Eleven shaft ends in a pallet shuttle each hold a wheel, a sprocket or a bearing's inner ring in place with one central screw. One washer is to serve them all.

- Every shaft ends 1 mm inside the face that the washer presses on.
- Shafts are 25 or 30 mm in diameter. The pressed faces begin at 32 mm at the widest, bore chamfer included.
- At the bearings the washer presses on a thin seal ring, flat only up to 44 mm in diameter.
- On the wheels it lies in a recess 56 mm across and 10 mm deep, and neither it nor the screw may stand out.
- Screw: countersunk M8 x 20 to ISO 10642, clamping with up to 15 kN. The shaft's thread is 20 mm deep.
- 4,400 a year, for cold and damp stores.

A diameter of 40 mm suits every place. It covers the widest bore and stays on the flat of the seal ring. Between 32 mm and the edge chamfer at 39 mm it bears on 390 mm², so 15 kN presses with 38 MPa.

The thickness follows from the screw. Its head is 17.9 mm across and sinks fully into 6 mm, leaving a 1.5 mm cylindrical land in the 9 mm hole. The screw then reaches 13 mm into the shaft after crossing the 1 mm gap. In the wheel's recess the outer face stays 4 mm below the rim.

At 4,400 a year one common part is worth having. It is turned from free-cutting bar, countersunk, faced on its seat and zinc-plated against the damp. Both rims have 0.5 mm chamfers.

The part in CadQuery (millimetres):

```python
"""End washer."""

import cadquery as cq

WASHER_D = 40
WASHER_T = 6
CLEAR = {3: 3.4, 4: 4.5, 5: 5.5, 6: 6.6, 8: 9, 10: 11, 12: 13.5}  # ISO 273
SUNK_HEAD = 2.24  # ISO 10642, in diameters

result = (
    cq.Workplane("XY")
    .circle(WASHER_D / 2)
    .extrude(WASHER_T)
    .edges("%CIRCLE")
    .chamfer(0.5)
    .faces(">Z")
    .workplane()
    .cskHole(CLEAR[8], SUNK_HEAD * 8, 90)
)
```
